- End upright of a TV cabinet, seen from outside; nothing may break through its outer face.
- Heights from the base's top face, depths from the upright's front edge.
- Base below: 50 mm screws come up through its 22 mm at depths 85 and 290, dowels at 117 and 226.
- Top board at height 474: connector bolts hang from it at depths 85 and 290, their heads 34 mm down; dowels at 117 and 226.
- Frame in front: the same bolts at heights 88 and 376, a dowel at 232.
- Back sheet, 3 mm, on the rear edge at depth 375: 25 mm screws at heights 72, 182, 292 and 402.
- Inside, a shelf rests on 5 mm pins, 8 mm deep, near height 220; the owner may want to move it.
- Carries up to 400 N from above. 400 pieces a year, painted rooms indoors.

Strength hardly matters here: 400 N on a 15 x 375 mm edge is 0.07 MPa. The fittings set the thickness. Each bolt is locked by a 15 mm cam in a pocket 12 deep, bored from the inner face, and 15 mm MDF keeps 3 mm of skin outside it. The 8 mm bolt bores in the edges keep 3.5 mm on each side.

The board is sawn to 375 x 474 and bored with stock drills. Dowel holes in the edges are 21 deep for a 30 mm dowel with 10 mm in the neighbour. Screw pilots from below are 3.6 mm and 29 deep.

Six pin holes in two columns give the shelf three heights, 32 mm apart. They are 9 deep, so they stay blind too. Four pilots in the rear edge take the back's screws.

The model, in OpenSCAD:

```openscad
// Right side.

$fn = 96;

DEPTH = 450;
SLAB = 22;   // top and base
FRAME = 18;  // face frame and doors
SHEET = 3;   // back and door panels
BOARD = 15;
CLEAR_H = 474;
FRAME_Y = 45;
CARCASS_Y = FRAME_Y + FRAME;
BACK_Y = DEPTH - 12;  // top and base run on past the back and its screw heads
CARCASS_D = BACK_Y - CARCASS_Y;
SHELF_Z = 220;
PITCH = 32;
SETBACK = 37;
FIX_IN = 85;
FIX_Y = [FIX_IN, CARCASS_D - FIX_IN];
DOWEL_Y = [FIX_IN + PITCH, CARCASS_D - FIX_IN - 2 * PITCH];  // uneven, so that a board fits one way only
PIN_Y = [SETBACK, CARCASS_D - SETBACK];
PIN_Z = [SHELF_Z - PITCH, SHELF_Z, SHELF_Z + PITCH];
FRONT_CAM_Z = [88, 376];
FRONT_DOWEL_Z = 232;
DOWEL_D = 6;
DOWEL_L = 30;
DOWEL_IN = 10;  // goes into a face, the rest into an edge
CAM_D = 15;     // standard pocket of a 15 mm cam
CAM_DEPTH = 12;
CAM_IN = 34;
BOLT_BORE = 8;
PIN_D = 5;
PIN_IN = 8;
SCREW_PILOT = 3.6;
SCREW_L = 50;
BACK_SCREW_L = 25;
BACK_PILOT = 2.5;
BACK_SCREW_Z = [72 : 110 : CLEAR_H - 1];

// Rotations that lay a drill along an axis
ALONG_X = [0, 90, 0];
ALONG_Y = [90, 0, 0];
ALONG_Z = [0, 0, 0];

// Drills for one face of a board, reaching depth to either side of it.
module bore(d, depth, direction, points) {
    for (p = points)
        translate(p)
            rotate(direction)
                cylinder(d = d, h = 2 * depth, center = true);
}

module edge_dowels(direction, points) {
    bore(DOWEL_D, DOWEL_L - DOWEL_IN + 1, direction, points);
}

module back_pilots(points) {
    bore(BACK_PILOT, BACK_SCREW_L - SHEET + 1, ALONG_Y, points);
}

// A side or partition from the height of its sole to the top; cams and shelf pins go in from the face at x.
module upright(sole, face, screw_in) {
    top_cams = [for (y = FIX_Y) [face, y, CLEAR_H - CAM_IN]];
    front_cams = [for (z = FRONT_CAM_Z) [face, CAM_IN, z]];

    difference() {
        translate([-BOARD / 2, 0, sole])
            cube([BOARD, CARCASS_D, CLEAR_H - sole]);

        bore(CAM_D, CAM_DEPTH, ALONG_X, concat(top_cams, front_cams));
        bore(BOLT_BORE, CAM_IN - 2, ALONG_Z, [for (y = FIX_Y) [0, y, CLEAR_H]]);
        bore(BOLT_BORE, CAM_IN - 2, ALONG_Y, [for (z = FRONT_CAM_Z) [0, 0, z]]);
        edge_dowels(ALONG_Z, [for (y = DOWEL_Y, z = [sole, CLEAR_H]) [0, y, z]]);
        edge_dowels(ALONG_Y, [[0, 0, FRONT_DOWEL_Z]]);
        bore(SCREW_PILOT, screw_in + 1, ALONG_Z, [for (y = FIX_Y) [0, y, sole]]);
        bore(PIN_D, PIN_IN + 1, ALONG_X, [for (y = PIN_Y, z = PIN_Z) [face, y, z]]);
        back_pilots([for (z = BACK_SCREW_Z) [0, CARCASS_D, z]]);
    }
}

hand = 1;

upright(0, -hand * BOARD / 2, SCREW_L - SLAB);
```
